The ring finger of this prosthetic hand isn't driven. The wearer bends it by hand into a pose, and it should stay there under its soft cover. You design the bone inside; foam will be moulded round it.

Origin in the middle of the wrist face, x to the fingertips, y to the little finger, z to the back:
- Fixing: an M3 screw with a 7 mm washer, along y, at x 60, z 15, on a boss whose face is at y 18.25. The bone lies on the thumb's side of that face.
- It leaves through a slot in the frame's front wall, near x 77, centred on z 12 and at most 3.5 mm wide where the bone lies. The slot is open toward the thumb's side and ends at y 18.35, so the bone is laid in sideways.
- The finger's middle then runs through x 92, z 12; x 113, z 3.5; x 130, z −16, all at y 17, and ends near x 140, z −34.

A push of 8 to 20 N at the far end should bend it. It must never work through foam or cover. Sweat is likely; 1,000 a year.

Something that bends by hand and stays bent is a soft metal wire; a spring or plain rubber would return. Soft 304 stainless also stands the sweat.

The push sets the thickness. A 2.5 mm wire yielding at about 250 MPa gives way at 250 × 2.5³/6 = 650 N mm. From the front wall to the wire's end is about 60 mm, so it takes 11 N, inside the wanted range.

The wire is its own fixing. It curls three quarters of a turn into an eye with a 3.5 mm opening, which the M3 screw clamps under its washer. The eye's outer side stretches by 1.25/3 = 42%, another reason for soft wire. From the eye it runs straight through the slot and follows the finger's middle with bends of 6 mm radius.

It stops some 20 mm short of the fingertip, which stays soft. A head, 4 mm across and 1.2 mm thick, keeps the end from piercing the foam.

CAD program (build123d, mm):

```python
"""Ring wire."""

from build123d import *

WIRE_D = 2.5
WIRE_BEND = 6
WIRE_HEAD = (4, 1.2)
RING_EYE, RING_WIRE = (60, 15), [(60, 17, 12), (92, 17, 12), (113, 17, 3.5), (130, 17, -16)]
UP = (Align.CENTER, Align.CENTER, Align.MIN)


def spot(pair, y):
    return Vector(pair[0], y, pair[1])


def eye_start(eye, points):
    """Where a wire begins: three quarters of a turn round its screw from its first point."""
    return spot(eye, points[0][1]) + Vector(abs(eye[1] - points[0][2]), 0, 0)


eye = RING_EYE
points = RING_WIRE

root, start = Vector(points[0]), eye_start(eye, points)
opposite = 2 * spot(eye, root.Y) - root
with BuildPart() as wire:
    with BuildLine():
        ThreePointArc(start, opposite, root)
        FilletPolyline(*points, radius=WIRE_BEND)
    with BuildSketch(Plane(start, z_dir=opposite - root)):
        Circle(WIRE_D / 2)
    sweep()
    with Locations(Plane(points[-1], z_dir=Vector(points[-2]) - Vector(points[-1]))):
        Cylinder(WIRE_HEAD[0] / 2, WIRE_HEAD[1], align=UP)

result = wire.part
```
